- Job: tie together the tops of two opposite arm sockets in a quadcopter's hub, and carry the flight board and the battery's standoffs.
- Datum: hub centre; y runs along the two arms.
- Sockets: flat tops 28 mm wide, from y = 40 to 80 on each side, with M2.5 threads at x ±11, y ±45 and ±67.
- Standoffs: M3, 5.5 mm across flats, above and below at (±22, ±52). The lower ones end level with the sockets.
- Flight board: 38 x 70 mm, on soft mounts with M2 screws from below at (±15, ±31).
- Foam seals stand round the sockets from y = ±74.5 outward; stay clear of them.
- Load: 35 N up or down at each arm's motor, 525 mm out. The sockets' lower faces are held by a plate whose middle is 30 mm below this part's.
- Dry, inside a housing. 150 a year.

The arm load decides the section. About the middle of a socket's screws it makes 35 × 469 = 16,400 N mm, and over 30 mm that is a push or pull of about 550 N along the part. A flat strip of 1.5 mm 6061, laser-cut and anodised, carries it: beside the central slot 18 × 1.5 = 27 mm² remains, so the stress is 20 MPa. When the arms lift, the strip is pushed, and buckling sets the limit. Its second moment beside the slot is 18 × 1.5³ / 12 = 5.06 mm⁴, and the screws clamp it flat on the sockets, 90 mm apart at the inner rows. It then buckles at 4π² × 69,000 × 5.06 / 90² = 1,700 N, three times the load.

The strip is 30 mm wide over the sockets and 146 mm long, which ends it 1.5 mm short of each seal. It widens to the board's 38 x 70 mm for the soft mounts. Ears 52 mm across reach the standoffs and tie them sideways, so battery loads do not bend them as free posts.

The 20 x 56 mm slot saves about 4.4 g. There are also two 15 mm holes at y = ±56. The screw holes are plain clearance holes, so the part needs no work after cutting except deburring and anodising.

The part in OpenSCAD (millimetres):

```openscad
// Top strap.

$fn = 96;

function corners(x, y) = [[x, y], [-x, y], [-x, -y], [x, -y]];

SOCKET = 28;
CLEAR_2 = 2.4;
CLEAR_2_5 = 2.9;
CLEAR_3 = 3.4;
STRAP_T = 1.5;
SOCKET_MOUTH = 80;
SOCKET_SCREWS = [for (x = [-35, -13], y = [-11, 11]) [x, y]];  // from the mouth
FINGER_D = 15;
STRAP_L = 146;
LID_SCREWS = corners(22, 52);
FLIGHT_SIZE = [38, 70];
FLIGHT_HOLES = corners(15, 31);
eps = 0.01;

x = LID_SCREWS[0][0];
y = LID_SCREWS[0][1];

// rounds outer and inner corners alike
module fillet(r) {
    offset(r = r) offset(r = -2 * r) offset(delta = r) children();
}

module rounded_rectangle(w, h, r) {
    offset(r = r) square([w - 2 * r, h - 2 * r], center = true);
}

module pierce(points, d) {
    for (p = points)
        translate([p[0], p[1], -eps])
            cylinder(d = d, h = STRAP_T + 2 * eps);
}

module plan() {
    fillet(1.5) {
        square([SOCKET + 2, STRAP_L], center = true);
        square(FLIGHT_SIZE, center = true);
        for (s = [-1, 1])  // ears that tie the standoffs
            translate([0, s * y])
                square([2 * x + 8, 10], center = true);
    }
}

difference() {
    linear_extrude(STRAP_T) plan();
    translate([0, 0, -eps])
        linear_extrude(STRAP_T + 2 * eps)
            rounded_rectangle(20, 56, 6);
    pierce([[0, y + 4], [0, -y - 4]], FINGER_D);
    for (k = [1, 3])
        rotate(90 * k)
            translate([SOCKET_MOUTH, 0, 0])
                pierce(SOCKET_SCREWS, CLEAR_2_5);
    pierce(FLIGHT_HOLES, CLEAR_2);
    pierce(LID_SCREWS, CLEAR_3);
}
```
